At the tip of a robot's flipper a belt turns round a roller. This piece carries the roller's pin and sets the belt's tension. Distances run from the roller's axis back toward the flipper's root.

- It lies in a step 3.5 mm deep in the arm's spine, from 17 to 59 mm. The spine is 8 to 10 mm wide there, and 17 mm of width is free.
- Two M3 screws cross the step at 31 and 43 mm. Sleeves 6 mm across press this piece against the spine.
- The axis must adjust by at least 3 mm each way.
- The pin is 8 mm across, stands on the inboard face and is held by an M4 screw from outboard.
- The belt passes 19 mm from the axis.
- At 7.5 mm inboard of that face, the belt pulls with 240 N toward the root, and obstacles push with 200 N across.
- Mud and knocks. 500 a year.

A flat bar, 61 x 15 x 3.5 mm, fills the step's depth and is clamped hard against the spine. One slot, 3.3 mm wide and 20 between its end centres, passes both screws, which are 12 apart. That gives 4 mm of travel each way. The bar ends 7.5 mm beyond the axis with rounded corners, well inside the belt.

The pin sits in a counterbore 8.05 mm across and 1 deep, so the side load rests on its rim and not on the M4 screw.

The belt pulls 9.25 mm off the bar's mid-plane, which bends it by 240 x 9.25 = 2220 N mm. That is 93 MPa across the slot, and at most about 140 MPa through the pin's hole. The side push adds about 50 MPa at the outer screw, and twists the bar with about 35 MPa of shear. 7075 carries this with room for knocks. It is milled and anodised.

The part in build123d (millimetres):

```python
"""Tip slider.

The origin is on the roller's axis, in the inboard face. X points toward the flipper's tip and Z outboard.
SLIDER_SCREWS and FLIPPER_L (the roller's axis) are measured from the axle at the flipper's root.
"""

import math
from build123d import *

FLIPPER_L = 255
SLIDER_SCREWS = [(212, 0), (224, 0)]
SLIDER_T, SLIDER_B, SLIDER_L = 3.5, 15, 52
TIP_PIN_D = 8
CUT = Mode.SUBTRACT


def half_section(points):
    """A closed (radius, z) outline, to be revolved about Z."""
    return Face(Wire.make_polygon([(r, 0, z) for r, z in points]))


def level(z, down=False):
    """The plane at height z, looking up or down, with X and Y kept."""
    return [Pos(0, 0, z), Rot(180, 0, 0) if down else Pos()]


def sink_holes(face, points, profile):
    """Sinks the revolved (radius, depth) profile at each point of the face."""
    tool = Solid.revolve(half_section([(0, 0), *[(r, -z) for r, z in profile], (0, -profile[-1][1])][:None if profile[-1][0] else -1]), 360, Axis.Z)
    place, turn = face if isinstance(face, list) else (face.location, Pos())
    add([tool.moved(place * Pos(*p) * turn) for p in points], mode=CUT)


def drill_point(d, depth):
    return [(d / 2, depth), (0, depth + d / 2 * math.tan(math.radians(20)))]


def drilled(face, points, d, depth, blind=False, sink=0, bore=None):
    """Plain holes; sink: the diameter of a 90 degree countersink; bore: (diameter, depth) of a counterbore."""
    mouth = [(sink / 2, 0), (d / 2, (sink - d) / 2)] if sink else [(bore[0] / 2, 0), (bore[0] / 2, bore[1]), (d / 2, bore[1])] if bore else [(d / 2, 0)]
    sink_holes(face, points, mouth + (drill_point(d, depth) if blind else [(d / 2, depth)]))


with BuildPart() as part:
    with BuildSketch():
        with Locations((-SLIDER_L / 2 + 3, 0)):
            RectangleRounded(SLIDER_L + 9, SLIDER_B, 5)
        with Locations((sum(u for u, _ in SLIDER_SCREWS) / 2 - FLIPPER_L, 0)):
            SlotCenterToCenter(SLIDER_SCREWS[1][0] - SLIDER_SCREWS[0][0] + 8, 3.3, mode=CUT)
    extrude(amount=SLIDER_T)
    drilled(level(0, down=True), [(0, 0)], 4.5, SLIDER_T, bore=(TIP_PIN_D + 0.05, 1))

result = part.part
```
